This part turns a robot arm's line through a right angle, from the elbow joint to a slimmer forearm, with power and signal wires running through it; 100 are needed a year. The datum is the joint's axis and its flange face: that flange has a 89.9 mm spigot 2.5 mm long and keyholes for twelve M4 screws on a 102 mm circle, 11° either side of every 60°; the forearm's axis runs 48 mm behind this face, and its flange, 80 mm from the joint's axis, has a 55.9 mm spigot 2 mm long and keyholes for ten M3 screws on a 64 mm circle, every 36° from 18° on. Angles count from the line towards the other flange, anticlockwise as one looks at the part's face. Each joint is clocked by a 3 mm key, at 36° and 43°, and covered by a rubber band that grips 2 mm of the part, at 114 and 73 mm diameter; the load is 48 N m about the joint's axis, 155 in an emergency stop, with 13 N m of twist from the forearm.

A hollow bend that narrows from 116 to 75 mm cannot be bored from solid, and 100 a year do not justify a metal mould. So it is sand cast in A356 round a core, and only the two coupling faces are milled, which sets their 48 and 80 mm exactly.

The wall follows the need. At the large end it is 17 mm thick, so that M4 threads on the 102 mm circle sit in full metal; at the small end it is 13 mm for the M3 threads. But with these walls alone, the two M4 holes nearest the small flange, 9 mm deep, would break about 0.5 mm into the wire passage. So the core stays 12 mm below the face there, which leaves 3 mm of metal under these holes, and 2 mm under the drill's point. The ledge that this makes in the passage has its edge rounded to 3 mm for the wires. Between the two ends the wall thins to 5 mm in the model's slanting sections; square to the surface, about 4 mm is left on the inside of the bend, which sand casting still fills over so short a stretch. The weakest section lies nearer the small end, where the wall is 6 mm: 155 N m over about 25,600 mm³ makes only 6 MPa.

The core leaves openings of 82 and 49 mm for the wires. Each face gets a recess for its spigot, a half-depth key slot and a 2 mm step for the rubber band.

The model, in build123d:

```python
"""Elbow."""

import math
from types import SimpleNamespace
from build123d import *

ELBOW_OFFSET = 121.5
LARGE = SimpleNamespace(
    name="Large", r=59, port_r=58, port=67, face=-73.5, end=-66.5, lip=50, top=90, cap_wall=2.5, crease=24,
    rim=3.5, rim_r=57, pilot=90, recess=3, bolt=4, bolt_length=10, bolt_r=51, keyhole=8.8, twist=9, key_angle=36,
    bolt_angles=[60 * k + side for k in range(6) for side in (-11, 11)], ribs=12, rib_ring=20, channel=16,
    hub=63, hub_z=-62.5, hub_bolt=6, hub_bolts=8, hub_r=21, hub_bolt_length=16,
    gear_body=86, gear_flange=107, gear_flange_t=10, gear_pilot=67, gear_bolt=5, gear_bolts=10, gear_r=48, gear_bolt_length=25,
    cup=63.5, wave=13, plate_d=107, plate_screw_r=47, keeper=49, keeper_r=21.5, keeper_screw=12,
    shoulder=-22, plate=6, neck=80, stator=85, stator_bore=50, stator_z=(-10, 20), seat=24, deck=32, room=110,
    shrink=0.09, slider=3.2, bearing=6805, seal=32, seal_width=4, shaft_bore=19, shaft_end=24, flat=0.8, magnet_seat=34, tube=18, tube_wall=1,
    bush=(20, 10), clutch=32, clutch_spring=(25, 31.5, 0.5, 4, 2.9), bearing_spring=(32, 36.6, 0.35, 4, 2.5), circlip=(22.9, 29, 1.2),
    star=28, star_hub=38, code_ring=34, pillar_r=48, pillar_angles=(45, 135, 225, 315), cap_pillar=25,
    brake_angle=90, lead_angle=180, reader_angle=270, bus_angle=115, board_r=52, notch=7,
    rated=87, peak=200, speed=150)
SMALL = SimpleNamespace(
    name="Small", r=38.5, port_r=37.5, port=45, face=-57.5, end=-52.3, lip=34, top=66, cap_wall=2, crease=17,
    rim=2.5, rim_r=36.5, pilot=56, recess=2.5, bolt=3, bolt_length=8, bolt_r=32, keyhole=6.8, twist=11, key_angle=43,
    bolt_angles=[18 + 36 * k for k in range(10)], ribs=12, rib_ring=13, channel=12,
    hub=38, hub_z=-50, hub_bolt=4, hub_bolts=6, hub_r=12.5, hub_bolt_length=12,
    gear_body=49.5, gear_flange=62, gear_flange_t=19, gear_pilot=48, gear_bolt=3, gear_bolts=10, gear_r=28, gear_bolt_length=30,
    cup=43.2, wave=9, plate_d=68, plate_screw_r=29, keeper=35, keeper_r=14.8, keeper_screw=10,
    shoulder=-21, plate=5, neck=46, stator=50, stator_bore=30, stator_z=(-10, 10), seat=14, deck=20, room=71,
    shrink=0.06, slider=2.5, bearing=6802, seal=21, seal_width=3, shaft_bore=10.5, shaft_end=14, flat=0.6, magnet_seat=20, tube=10, tube_wall=1,
    bush=(11, 6), clutch=20, clutch_spring=(15, 19.5, 0.35, 3, 2.7), bearing_spring=(20.5, 23.7, 0.25, 3, 2.5), circlip=(13.4, 18, 1),
    star=14, star_hub=20, code_ring=22, pillar_r=29, pillar_angles=(60, 180, 300), cap_pillar=15,
    brake_angle=120, lead_angle=212, reader_angle=262, bus_angle=155, board_r=33, notch=5,
    rated=16, peak=34, speed=180)
KEY = (8, 3, 3)
BAND_STEP = 2
ELBOW_PORT, ELBOW_DROP = 80, ELBOW_OFFSET + LARGE.face
CUT = Mode.SUBTRACT
CENTRE = ((0, 0),)


def polar(r, *angles):
    return [(r * math.cos(math.radians(a)), r * math.sin(math.radians(a))) for a in angles]


def outline(points, on=Plane.XY, rounded=False):
    """A closed sketch. A third number on a point chamfers that corner, or rounds it."""
    with BuildSketch(on) as sketch:
        Polygon(*(p[:2] for p in points), align=None)
        for p in points:
            if len(p) > 2:
                (fillet if rounded else chamfer)(sketch.vertices().sort_by_distance((*p[:2], 0))[0], p[2])
    return sketch.sketch


def turn(points, on=Plane.XY, mode=Mode.ADD):
    """Revolves (r, z) points about the normal of a plane."""
    revolve(outline(points, Plane(on.origin, on.x_dir, -on.y_dir)), Axis(on.origin, on.z_dir), mode=mode)


def rods(d, z0, z1, at=CENTRE, on=Plane.XY, mode=Mode.ADD):
    with BuildSketch(on.offset(z0)) as sketch:
        with Locations(*at):
            Circle(d / 2)
    extrude(sketch.sketch, z1 - z0, dir=on.z_dir, mode=mode)


def holes(d, z0, z1, at=CENTRE, on=Plane.XY):
    rods(d, z0, z1, at, on, CUT)


def blocks(length, width, z0, z1, at=CENTRE, r=0, on=Plane.XY, mode=Mode.ADD):
    with BuildSketch(on.offset(z0)) as sketch:
        with Locations(*at):
            if 2 * r >= min(length, width):
                SlotOverall(max(length, width), min(length, width), rotation=90 * (width > length))
            elif r:
                RectangleRounded(length, width, r)
            else:
                Rectangle(length, width)
    extrude(sketch.sketch, z1 - z0, dir=on.z_dir, mode=mode)


def key_slot(m, on):
    blocks(2 * KEY[0] + 0.4, KEY[1] + 0.02, -KEY[2] / 2, KEY[2] / 2, [(m.rim_r, 0)], KEY[1], Plane(on.location * Rot(0, 0, m.key_angle)), CUT)


def port_face(m, on=Plane.XY):
    """The tapped half of a coupling, cut into a face: pilot recess, screw ring, band seat and key slot."""
    turn([(0, -m.recess), (m.pilot / 2, -m.recess), (m.pilot / 2, -0.4), (m.pilot / 2 + 0.4, 0), (0, 0)], on, CUT)
    turn([(m.rim_r, 0), (m.rim_r, -BAND_STEP), (m.r + 1, -BAND_STEP), (m.r + 1, 0)], on, CUT)
    holes(m.bolt, m.rim - m.bolt_length - 2.5, 0, polar(m.bolt_r, *m.bolt_angles), on)
    key_slot(m, on)


ELBOW_END = Plane((ELBOW_PORT, 0, -ELBOW_DROP), (0, 0, 1), (1, 0, 0))


def elbow_body(walls=(0,) * 5, past=0):
    """A bend that narrows from the elbow joint to the forearm; with walls, the room inside it."""
    land, big, small = 6, LARGE.port_r, SMALL.port_r
    reach = ELBOW_PORT - land
    with BuildPart() as part:
        for k, wall in enumerate(walls):
            t = math.pi / 2 * k / (len(walls) - 1)
            inner = Vector(reach - (reach - big) * math.cos(t), 0, -land - (ELBOW_DROP - small - land) * math.sin(t))
            outer = Vector(reach - (reach + big) * math.cos(t), 0, -land - (ELBOW_DROP + small - land) * math.sin(t))
            across = (inner - outer).normalized()
            with BuildSketch(Plane((inner + outer) / 2, across, across.cross(Vector(0, 1, 0)))):
                Circle((inner - outer).length / 2 - wall)
        loft()
        rods(2 * (big - walls[0]), -land, past)
        rods(2 * (small - walls[-1]), -land, past, on=ELBOW_END)
    return part.part


ELBOW_WALLS = (17, 7, 5, 6, 13)
ELBOW_LEDGE = (44, 68, 12)  # from x, to x, depth: the core stays below it, so that the nearest M4 holes end in metal

with BuildPart() as core:
    add(elbow_body(ELBOW_WALLS, 1))
    x0, x1, deep = ELBOW_LEDGE
    blocks(x1 - x0, deep, -LARGE.r, LARGE.r, [((x0 + x1) / 2, -deep / 2)], 3, Plane.XZ, CUT)  # rounded for the wires

with BuildPart() as part:
    add(elbow_body())
    add(core.part, mode=CUT)
    port_face(LARGE)
    port_face(SMALL, ELBOW_END)

result = part.part
```
